An electric cylinder stands on a universal joint. This part joins the cylinder's drive housing to the joint's cross. The datum is the joint's centre, z along the cylinder, x toward its motor.

- Cross: trunnions along y in needle cups 20 x 26 x 18, whose inner faces lie at y = ±32; each cup is kept by a 26 x 1.2 circlip.
- Two fixed bearing blocks with round 40 mm heads occupy x = 32 to 54 on both sides. The cylinder sways 28° toward them.
- Drive housing: flat face at z = 82 with a 67 pocket; M6 threads on a 97 circle at 50, 130, 230 and 310° from x.
- The turning screw ends at z = 80. A nut of 32 mm diameter turns with it, from z = 82 to 90.
- An earth strap with an M5 lug is fixed on the motor's side. There a belt cover lies under the housing, from z = 74 to 82, and leaves a round opening of 109 mm for this part.
- Loads along z: 7.8 kN both ways, and 34 kN in compression after a fall. Torque about z: 14 N m.
- 120 a year, indoors.

A round flange with two ears comes readily from bar: turn the 108 diameter, then mill the ears and bore both cup seats in line. The steel is 42CrMo4, nickel plated.

The flange is 22 thick, from z = 60 to 82. With the cylinder swayed by 28°, its underside still passes above the bearing blocks. A 3 mm spigot centres it in the housing's pocket, and a 42 recess, down to z = 76, clears the screw's end and its nut. The M6 heads sit beside the ears, where a key reaches them.

Each ear is 40 wide and 22 thick at its middle, with a 64 gap between them. They stand under the ring where the flange bears on the housing, so the load runs nearly straight. Half of 34 kN on about 830 mm² is 20 MPa. The seats run right through, so the cups go in from outside and the circlips close behind them. An M5 thread in the rim takes the strap.

The model, in FreeCAD:

```python
"""Lower fork."""

import math
import FreeCAD as App
import Part
from FreeCAD import Vector

PLAY = 0.04
LEAD_IN = 0.5
EARTH_Z = 67
GAP, EAR_R = 64, 20  # between the ears of a fork, and between two bearing blocks
CUP_L = 18
CUP_SEAT = 25.98
CLIP_GROOVE, CLIP_W, CLIP_0 = 27.2, 1.3, CUP_L  # DIN 472 26 x 1.2
FORK_D, FORK_FLOOR, FORK_WEB, FORK_FILLET, GAP_FILLET, FORK_SCREW_R = 108, 60, 5, 3, 12, 48.5
FORK_SCREW_ANGLES, NUT_ROOM, NUT_ROOM_DEPTH = (50, 130, 230, 310), 42, 6
HOUSING_0 = 82
POCKET_D = 67
PITCH = {3: 0.5, 4: 0.7, 5: 0.8, 6: 1, 8: 1.25, 10: 1.5, 12: 1.5, 16: 1.5, 20: 1.5, 25: 1.5}  # from M12: gland threads
CLEAR = {3: 3.4, 4: 4.5, 5: 5.5, 6: 6.6, 8: 9, 10: 11}
X, Y, Z = Vector(1, 0, 0), Vector(0, 1, 0), Vector(0, 0, 1)
OVER = 1  # how far cutters start outside the round of the fork


def sin(a):
    return math.sin(math.radians(a))


def cos(a):
    return math.cos(math.radians(a))


def polar(r, angles, z=0, x=0, y=0):
    return [Vector(x + r * cos(a), y + r * sin(a), z) for a in angles]


def half_section(profile):
    """The face of a turned piece, from corners (diameter, z)."""
    points = [Vector(d / 2, 0, z) for d, z in profile]
    return Part.Face(Part.makePolygon(points + points[:1]))


def ear_bores(d):
    sink = CUP_SEAT + 2 * LEAD_IN
    bores = [Part.makeCylinder(CUP_SEAT / 2, d + 2 * OVER, Y * -(d / 2 + OVER), Y)]
    for s in (1, -1):
        bores.append(Part.makeCone(sink / 2 + OVER, CUP_SEAT / 4, sink / 2 - CUP_SEAT / 4 + OVER,
                                   Y * (s * (d / 2 + OVER)), Y * -s))
    return bores


EAR_TIP = -EAR_R - 1  # as turned, before the ears are rounded
TOP = HOUSING_0 + 3
LOWER_FORK = [(0, EAR_TIP), (FORK_D, EAR_TIP), (FORK_D, HOUSING_0 - 1), (FORK_D - 2, HOUSING_0),
              (POCKET_D - PLAY, HOUSING_0), (POCKET_D - PLAY, TOP - LEAD_IN), (POCKET_D - PLAY - 2 * LEAD_IN, TOP),
              (NUT_ROOM + 2 * LEAD_IN, TOP), (NUT_ROOM, TOP - LEAD_IN),
              (NUT_ROOM, HOUSING_0 - NUT_ROOM_DEPTH), (0, HOUSING_0 - NUT_ROOM_DEPTH)]
FORK_SCREWS = [Part.makeCylinder(CLEAR[6] / 2, HOUSING_0 - FORK_FLOOR, p, Z)
               for p in polar(FORK_SCREW_R, FORK_SCREW_ANGLES, FORK_FLOOR)]
earth_mouth = Vector(FORK_D / 2 + OVER, 0, EARTH_Z)
FORK_EARTH = [Part.makeCylinder(5 / 2, 10 + OVER, earth_mouth, X * -1),
              Part.makeCylinder((5 - PITCH[5]) / 2, 10 + 3 * PITCH[5] + OVER, earth_mouth, X * -1)]
d = FORK_D
floor = FORK_FLOOR
holes = ear_bores(FORK_D) + FORK_SCREWS + FORK_EARTH

piece = half_section(LOWER_FORK).revolve(Vector(0, 0, 0), Z, 360)

# beside and below the ears
r = FORK_FILLET
near = EAR_R + r * (1 - cos(45))
high = floor - r * (1 - sin(45))


def at(x, z):
    return Vector(x, -d, z)


beside = Part.Wire([
    Part.makePolygon([at(EAR_R + r, floor), at(d, floor), at(d, floor - d), at(-d, floor - d),
                      at(-d, floor), at(-EAR_R - r, floor)]).Edges[i] for i in range(5)
] + [
    Part.Arc(at(-EAR_R - r, floor), at(-near, high), at(-EAR_R, floor - r)).toShape(),
    Part.LineSegment(at(-EAR_R, floor - r), at(-EAR_R, 0)).toShape(),
    Part.Arc(at(-EAR_R, 0), at(0, -EAR_R), at(EAR_R, 0)).toShape(),
    Part.LineSegment(at(EAR_R, 0), at(EAR_R, floor - r)).toShape(),
    Part.Arc(at(EAR_R, floor - r), at(near, high), at(EAR_R + r, floor)).toShape(),
])
piece = piece.cut(Part.Face(beside).extrude(Y * (2 * d)))

# between the ears
gap = Part.makeBox(2 * d, GAP, floor - FORK_WEB + d, Vector(-d, -GAP / 2, -d))
gap = gap.makeFillet(GAP_FILLET, [e for e in gap.Edges if e.BoundBox.XLength > d])
piece = piece.cut(gap)

for hole in holes:
    piece = piece.cut(hole)
for s in (1, -1):
    piece = piece.cut(Part.makeCylinder(CLIP_GROOVE / 2, CLIP_W, Y * (s * (GAP / 2 + CLIP_0)), Y * s))

result = piece.removeSplitter()
Part.show(result)
```
